This cover closes either side of a toy robot's greased gear case: 600,000 a year.

Datum, on the left side: x outward from the robot's middle, y rearward, z above the floor, mm. The right side is the left one turned half round about the upright, so y runs forward there.

- Frame edge at x 14.1: y ±13.95, top z 42.95, foot of radius 7.65 round the axle; wall 0.95.
- Axle (110 rpm) at y 0, z 15.25: gear 12.5 across to x 13.4, hub 5.4 to 14.3; collar 4.4 across, x 14.3 to 15.1; then 3 across to x 19.2.
- Gear pins, 1.5 across (y, z; gear's end; pin's end): (−6.7, 29.5; 8.1; 10.6), (−2.05, 24.0; 10.5; 12.8), (4.69, 21.48; 12.9; 14.3).
- Frame bosses for 1.7 screws: (11.5, 29), (−10.5, 21.2).
- Motor tail at (6.7, 36.7), x 14.0, 4 mm boss to 14.8; terminals at y ±4 from its centre, to x 16.4.
- Body wall at x 17.3, with a 6.6 slot round the axle. The case isn't fastened to the body; only the two walls keep it from sliding sideways.
- Wheel pull: 90 N outward.

The cover locates three pins and an axle, so their bores belong in one moulding. ABS is enough: the axle turns at about 110 rpm under a light load, in grease.

The plate is 1.3 mm thick. Three bosses reach inward to 0.15 mm from each gear's end and reach 1.25 to 2.35 mm over the pins' free ends; the first 0.3 mm of that is lead-in and doesn't hold. Tongues inside the frame's wall centre the cover before the two screws go in.

The axle's bearing is 3.75 mm long and narrows to about 3.07. Outside it is 6.5 mm across, so it sits in the body's slot and passes side loads on to the body.

A 90 N pull brings the collar against the bearing's mouth. With its lead-in, the face left is π/4 × (4.4² − 3.75²) = 4.16 mm², or 22 MPa. A rib ends 0.2 mm from the body wall. The loose case slides until the rib meets the wall, and the wall, not the screws, then takes the pull: above and below the slot the rib bears on 2 × 1.93 × 1.15 = 4.4 mm², or 20 MPa, about half of what ABS yields at.

One window lets the other motor's terminals out; the plate round it keeps that motor in.

The part in build123d (millimetres):

```python
"""Gear cover."""

import math
from build123d import *

THIN = 1.2
DRAFT = 0.6  # polished tools
CLEAR_D = 1.9
LEAD_IN = 0.3
WHEEL_R = 15.25
AXLE_Z = WHEEL_R
WELL_X = 18.6
WELL_WALL = 1.3
RUNNING = 0.06
THRUST_D, THRUST_X, JOURNAL_D, SEAT_X = 4.4, (14.3, 15.1), 3, (19.2, 25.4)  # the half axle's collar, its outer journal and the wheel's seat
MODULE = 0.4
SHIFT = 0.4
PINION_Z, GEAR_Z, OUTPUT_Z = 9, 27, 30  # 27 x 30 / 9 = 90:1; 10,000 rpm gives 111 rpm, 0.18 m/s
STAGE, LAST_STAGE = MODULE * (PINION_Z + GEAR_Z) / 2, MODULE * (PINION_Z + OUTPUT_Z) / 2
GEAR_X = 3.2
GEAR_STEP = 2.4
GEAR_L = 4.9
END_PLAY = 0.15
OUTPUT_HUB_D = 5.4
PIN_D = 1.5
PIN_L = 10
PIN_X = (0.6, 2.8, 4.3)
PIN_BOSS_D = 3.5
MOTOR_AT = (-6.7, 36.7)
TERMINAL_Y = 4
CASE_X, CASE_Y, CASE_TOP, CASE_R, CASE_WALL, COVER_T = 14.1, 14.1, 43.1, 7.8, 1.25, 1.3
CASE_SCREWS = ((11.5, 29), (-10.5, 21.2))  # y, z on the left side
BEARING_D = 6.5
THIRD_ANGLE = 53  # from the axle to the third gear; the second gear's pinion then clears the output gear by 0.4


def polar(r, angle, about=(0, 0)):
    return about[0] + r * math.cos(math.radians(angle)), about[1] + r * math.sin(math.radians(angle))


def bearing(a, b):
    return math.degrees(math.atan2(b[1] - a[1], b[0] - a[0]))


def rise(length):
    return length * math.tan(math.radians(DRAFT))


AXLE_AT = (0, AXLE_Z)
FIRST_AT = polar(STAGE, -90, MOTOR_AT)
THIRD_AT = polar(LAST_STAGE, THIRD_ANGLE, AXLE_AT)
SECOND_AT = polar(STAGE, bearing(FIRST_AT, THIRD_AT) - math.degrees(math.acos(math.dist(FIRST_AT, THIRD_AT) / 2 / STAGE)), FIRST_AT)
GEARS_AT = (FIRST_AT, SECOND_AT, THIRD_AT)
SIDES = (1, -1)


def across(way, at):
    """The sketch plane square to an axis; its x and y are the two other coordinates, in their order."""
    return {"x": Plane.YZ.offset(at), "y": Plane.XZ.offset(-at), "z": Plane.XY.offset(at)}[way]


def bar(way, a, b, start, end, r=0, draft=DRAFT):
    """A block with the spans a and b at start, which narrows by its draft toward end; r rounds its long edges."""
    with BuildPart() as block:
        for at in (start, end):
            less = abs(at - start) * math.tan(math.radians(draft))
            w, h = abs(a[1] - a[0]) - 2 * less, abs(b[1] - b[0]) - 2 * less
            with BuildSketch(across(way, at)), Locations((sum(a) / 2, sum(b) / 2)):
                RectangleRounded(w, h, r - less) if r else Rectangle(w, h)
        loft(ruled=True)
    return block.part


def post(way, centre, d, start, end, draft=DRAFT):
    """A round boss or hole of diameter d at start, which narrows by its draft toward end."""
    length, plane = abs(end - start), across(way, start)
    base = Plane(plane.from_local_coords(centre), z_dir=across(way, end).origin - plane.origin)
    with BuildPart(base) as boss:
        foot = (Align.CENTER, Align.CENTER, Align.MIN)
        Cone(d / 2, d / 2 - length * math.tan(math.radians(draft)), length, align=foot) if draft else Cylinder(d / 2, length, align=foot)
    return boss.part


def bore(way, centre, d, mouth, end, draft=DRAFT):
    """A cored hole with a lead-in at its mouth."""
    inward = math.copysign(1, end - mouth)
    return post(way, centre, d, mouth, end, draft) + post(way, centre, d + 2 * LEAD_IN, mouth, mouth + inward * (LEAD_IN + 0.1), 45)


def straight(way, outline, start, end):
    with BuildPart() as prism:
        with BuildSketch(across(way, start)):
            add(outline)
        extrude(amount=abs(end - start), dir=across(way, end).origin - across(way, start).origin)
    return prism.part


def both(half):
    return -half, half


def about(middle, size):
    return middle - size / 2, middle + size / 2


def tip_radius(teeth):
    return MODULE * (teeth / 2 + (0.92 + SHIFT if teeth == PINION_Z else 1 - SHIFT))


def case_outline(less=0):
    """y, z: square round the motors, round under the output gears."""
    knee, shoulder = -33.3, 22.5
    with BuildSketch() as shape:
        with BuildLine():
            foot = CenterArc(AXLE_AT, CASE_R, -180 - knee, 180 + 2 * knee)
            Polyline(foot @ 1, (CASE_Y, shoulder), (CASE_Y, CASE_TOP), (-CASE_Y, CASE_TOP), (-CASE_Y, shoulder), foot @ 0)
        make_face()
        fillet(shape.vertices().filter_by(lambda v: v.Y > AXLE_Z), 3.5)
        if less:
            offset(amount=-less, kind=Kind.INTERSECTION)
    return shape.sketch


def gear_sweep(k, start, end):
    """The room that the big wheel of gear k turns in; k = 3 is the output gear."""
    return post("x", (*GEARS_AT, AXLE_AT)[k], 2 * tip_radius(GEAR_Z if k < 3 else OUTPUT_Z) + 0.4, start, end, 0)


outside = CASE_X + COVER_T
with BuildPart() as cover:
    add(straight("x", case_outline(rise(CASE_X)), CASE_X, outside))
    chamfer(cover.faces().sort_by(Axis.X)[-1].edges(), 0.4)
    # Pilots that fit inside the frame's wall, at the top and on both flanks
    inner = CASE_WALL - 0.1
    add(bar("x", (-11, -2), (CASE_TOP - inner - THIN, CASE_TOP - inner), CASE_X + 0.5, CASE_X - 1.2, draft=0))
    for hand in SIDES:
        add(bar("x", (hand * (CASE_Y - inner), hand * (CASE_Y - inner - THIN)), (23.9, 26.1), CASE_X + 0.5, CASE_X - 1.2, draft=0))
    for k, at in enumerate(GEARS_AT):
        face = GEAR_X + k * GEAR_STEP + GEAR_L + END_PLAY
        add(post("x", at, PIN_BOSS_D, face, CASE_X + 0.5, -DRAFT) - [gear_sweep(k + 1, 0, face + 0.3), gear_sweep(3, 0, CASE_X)])
        add(bore("x", at, PIN_D + 0.03, face, PIN_X[k] + PIN_L + 0.2, 0), mode=Mode.SUBTRACT)
    # Outer bearing of the half axle, and the rib that centres the case between the wheel wells
    add(bar("x", both(THIN / 2), about(AXLE_Z, BEARING_D + 4), outside - 0.5, WELL_X - WELL_WALL - 0.2))
    add(post("x", AXLE_AT, BEARING_D, WELL_X + 0.4, outside - 0.5, -DRAFT))
    add(post("x", AXLE_AT, BEARING_D + 2, outside + 0.9, outside - 0.5, -DRAFT))
    add(post("x", AXLE_AT, OUTPUT_HUB_D + 0.6, CASE_X - 1, THRUST_X[0] + 0.3), mode=Mode.SUBTRACT)
    add(post("x", AXLE_AT, THRUST_D + 0.5, CASE_X, THRUST_X[1] + END_PLAY), mode=Mode.SUBTRACT)
    add(bore("x", AXLE_AT, JOURNAL_D + RUNNING + 2 * rise(SEAT_X[0] - THRUST_X[1]), THRUST_X[1] + END_PLAY, WELL_X + 1), mode=Mode.SUBTRACT)
    # Screw holes, and the window for the other motor's terminals
    with BuildSketch(across("x", outside)):
        with Locations(*CASE_SCREWS):
            Circle(CLEAR_D / 2)
        with Locations((-MOTOR_AT[0], MOTOR_AT[1])):
            RectangleRounded(2 * TERMINAL_Y + 2.2, 4.8, 1.5)
    extrude(amount=-COVER_T, mode=Mode.SUBTRACT)

result = cover.part
```
